Fitters must be able to close a circuit breaker by hand, with a round bar of 16 mm pushed in through its front cover. This lever joins the bar to the breaker's main shaft. Positions are from the shaft's axis.

- Shaft: 25 mm, with an 8 mm cross hole in the lever's middle plane, upright when the breaker is open. Closing turns it 20.6°, front side upward.
- Cover: its inner face is 150 mm in front. The slot for the bar is 26 wide, and reaches from 16 below the axis to 128 above.
- To one side of the lever's middle plane: a flat partition at 16 mm, and a bearing boss 76 across that stands out to 9. The boss is open inside 47 mm, down to the bearing at 16.
- To the other side: the next hub, at 18 mm.
- Effort: about 250 N m at the shaft, an estimate still to be tested.
- It also swings with every powered operation, 10,000 in all.
- One per breaker, 1,200 a year.

The bar has to stay inside the cover's slot through the whole swing. With the breaker open, the socket points 10° upward. The bar then crosses the cover about 27 mm above the shaft, and about 89 above it when closed, which lies evenly about the slot's middle.

The socket is 16.5 mm wide and 55 deep, so the bar is held over more than three diameters. A socket of 16 mm would leave a bar of 16 mm no play, and the bar might jam or not go in; the extra 0.5 mm lets it slide. Its mouth is 130 mm from the shaft, well behind the cover.

Sideways the neighbours set the sizes. The socket is 28 mm across and passes the partition with 2 mm to spare. The arm is 14 mm thick and clears the bearing boss by the same. Only the 40 mm hub reaches into the boss's opening.

The arm is weakest just before the socket, where it is 25 mm deep: 250,000/(14 x 25²/6) = 171 MPa at most, which cast steel carries.

The bar is worked harder than the lever. With the hands 1 m from the shaft, 250 N bends it at the socket's mouth over 870 mm: 217,500/(π x 16³/32) = 541 MPa. A bar of mild steel would stay bent, so the bar's designer is asked for a 16 mm bar of 42CrMo4, quenched and tempered, which yields at 750 MPa or more.

Hub, flat arm and round socket at right angles suit investment casting. The socket is cast solid and drilled in a jig, as a deep blind hole is hard to coat and clean in a ceramic shell.

The model, in build123d:

```python
"""Hand lever. The socket that takes the manual closing bar.

The shaft's axis is z, and z = 0 is the lever's middle plane. With the breaker open, x points to the cover and y upward."""

from math import acos, cos, degrees, hypot, radians, sin
from build123d import *

SHAFT_D = 25
HUB_D = 40
HUB_L = 24
HUB_BORE = SHAFT_D + 0.04
HUB_PIN_D = 8
HAND_LEVER_ANGLE, HAND_LEVER_L, HAND_LEVER_T, HAND_SOCKET, HAND_SOCKET_R = 10, 130, 14, (16.5, 55), 14  # the socket gives a bar of 16 a play of 0.5


def polar(centre, radius, angle):
    return centre[0] + radius * cos(radians(angle)), centre[1] + radius * sin(radians(angle))


CUT = Mode.SUBTRACT


def outline(*corners):
    """A closed sketch through corners (u, v), or (u, v, fillet radius)."""
    area = sum(a[0] * b[1] - b[0] * a[1] for a, b in zip(corners, corners[1:] + corners[:1]))
    with BuildSketch() as sketch:
        Polygon(*[c[:2] for c in (corners if area > 0 else corners[::-1])], align=None)
        for u, v, radius in (c for c in corners if len(c) > 2):
            fillet(sketch.vertices().sort_by_distance((u, v, 0))[0], radius)
    return sketch.sketch


def circles(d, *centres):
    with BuildSketch() as sketch:
        with Locations(*(centres or [(0, 0)])):
            Circle(d / 2)
    return sketch.sketch


def arm(hub_r, tip_r, length, angle):
    """A lever's arm: hub and tip circles with their tangents."""
    tip, flank = polar((0, 0), length, angle), degrees(acos((hub_r - tip_r) / length))
    hub_arc = [polar((0, 0), hub_r, angle + a) for a in (flank, 180, -flank)]
    tip_arc = [polar(tip, tip_r, angle + a) for a in (-flank, 0, flank)]
    with BuildSketch() as sketch:
        with BuildLine():
            ThreePointArc(*hub_arc)
            Line(hub_arc[2], tip_arc[0])
            ThreePointArc(*tip_arc)
            Line(tip_arc[2], hub_arc[0])
        make_face()
    return sketch.sketch


def pad(sketch, axis, start, end, mode=Mode.ADD):
    """Extrudes a sketch along an axis. Its u, v are y, z for X; x, z for Y; x, y for Z."""
    plane, way = {"X": (Plane.YZ.offset(start), (1, 0, 0)), "Y": (Plane.XZ.offset(-start), (0, 1, 0)), "Z": (Plane.XY.offset(start), (0, 0, 1))}[axis]
    extrude(plane.location * sketch, amount=end - start, dir=way, mode=mode)


def drill(d, axis, start, end, *centres):
    pad(circles(d, *centres), axis, start, end, CUT)


def turn(sketch, mode=Mode.ADD, place=Location()):
    """Revolves a sketch of (radius, height) about the z axis of place."""
    revolve(place * Plane.XZ.location * sketch, Axis.Z.located(place), mode=mode)


def at(x=0, y=0, z=0, way="+Z", spin=0):
    """A place whose z axis points the given way. Lying down, a piece keeps its y axis upward."""
    z_dir, x_dir = {"+Z": ((0, 0, 1), (1, 0, 0)), "-Z": ((0, 0, -1), (1, 0, 0)), "+X": ((1, 0, 0), (0, 1, 0)),
                    "-X": ((-1, 0, 0), (0, -1, 0)), "+Y": ((0, 1, 0), (-1, 0, 0)), "-Y": ((0, -1, 0), (1, 0, 0))}[way]
    return Plane((x, y, z), x_dir, z_dir).location * Rot(0, 0, spin)


HAND_AXIS = Rot(0, 0, HAND_LEVER_ANGLE) * at(way="+X")


def hub():
    turn(outline((0, -HUB_L / 2), (HUB_D / 2, -HUB_L / 2, 1), (HUB_D / 2, HUB_L / 2, 1), (0, HUB_L / 2)), place=at(spin=90))


def blend_into_hub(lever):
    roots = [edge for edge in lever.edges() if all(abs(hypot(*tuple(edge @ k)[:2]) - HUB_D / 2) < 0.01 and abs((edge @ k).Z) < HUB_L / 2 - 1.5 for k in (0, 0.5, 1))]
    fillet(roots, 1.5)


def bore_and_pin(casting):
    add(casting)
    drill(HUB_BORE, "Z", -HUB_L, HUB_L)
    drill(HUB_PIN_D, "Y", -HUB_D, HUB_D)


def hand_lever_casting():
    socket = HAND_LEVER_L - HAND_SOCKET[1] - 8
    with BuildPart() as p:
        hub()
        pad(arm(17, 12, socket + 3, HAND_LEVER_ANGLE), "Z", -HAND_LEVER_T / 2, HAND_LEVER_T / 2)
        blend_into_hub(p)
        turn(outline((0, socket - 4), (HAND_SOCKET_R, socket - 4, 4), (HAND_SOCKET_R, HAND_LEVER_L, 1), (0, HAND_LEVER_L)), place=HAND_AXIS)
    return p.part


casting, r, depth = hand_lever_casting(), HAND_SOCKET[0] / 2, HAND_SOCKET[1]
with BuildPart() as p:
    bore_and_pin(casting)
    turn(outline((0, 0), (r, 0), (r, depth), (0, depth + 0.6 * r)), CUT, HAND_AXIS * at(z=HAND_LEVER_L, way="-Z"))

result = p.part
```
